- Sits in the slip clutch of a guide robot's nodding head, between a friction lining and a disc spring.
- Datum: the clutch axis and the outer face of the lining.
- Lining: 14.2 inside, 28 outside.
- Shaft through the clutch: 12 mm, with a flat 5 from the axis that starts 0.4 below the datum and runs out to its end.
- The disc spring, 25 outside, presses with 700 N near its outer edge. Its near side should lie 2 from the datum. The clutch nut follows it.
- When the clutch slips, the lining drags with 2.3 N m. None of that may reach the nut, or it would work loose.
- The plate must slide freely along the shaft.
- 80 needed a year; dry, indoors.

A plate that turned with every slip would work the nut loose, so its hole is a D. The round part clears the 12 mm shaft by 0.1 mm all round, and the straight side lies 5.15 mm from the axis, 0.15 mm off the shaft's flat. The plate slides, but can turn only a few degrees before the flat stops it. Within that play it misses the need that no drag reach the nut: it still drags the spring round whenever the slip reverses. At a friction of 0.15 the spring passes up to 700 x 0.15 x 0.0065 = 0.7 N m to the nut, and about 0.6 N m loosens a dry nut, so the nut's thread also needs medium thread lock. Under the 2.3 N m of drag, a corner of the flat takes about 2.3 / 0.0033 = 700 N.

The outside is 28 mm, the same as the lining, so the whole lining works. The spring presses near a radius of 12.5 mm, directly over the lining, so the 2 mm sheet hardly bends.

Laser-cut S235 gives the D hole in the same cut as the outline. Tumbling takes off the burr that would score the lining, and zinc keeps rust away.

The model, in build123d:

```python
"""Pressure plate. Turns with the shaft, so that slipping can't spin the nut off; thread lock holds the nut through the play."""

from build123d import *

CLUTCH_D = 28
CLUTCH_THREAD = 12
CLUTCH_FLAT = 5
PRESSURE_T = 2
CUT = Mode.SUBTRACT
SHANK_R = CLUTCH_THREAD / 2

with BuildPart() as part:
    with BuildSketch():
        Circle(CLUTCH_D / 2)
        with BuildSketch(mode=CUT):
            Circle(SHANK_R + 0.1)
            with Locations((CLUTCH_FLAT + 0.15, 0)):
                Rectangle(4, CLUTCH_THREAD, align=(Align.MIN, Align.CENTER), mode=CUT)
    extrude(amount=PRESSURE_T)

result = part.part
```
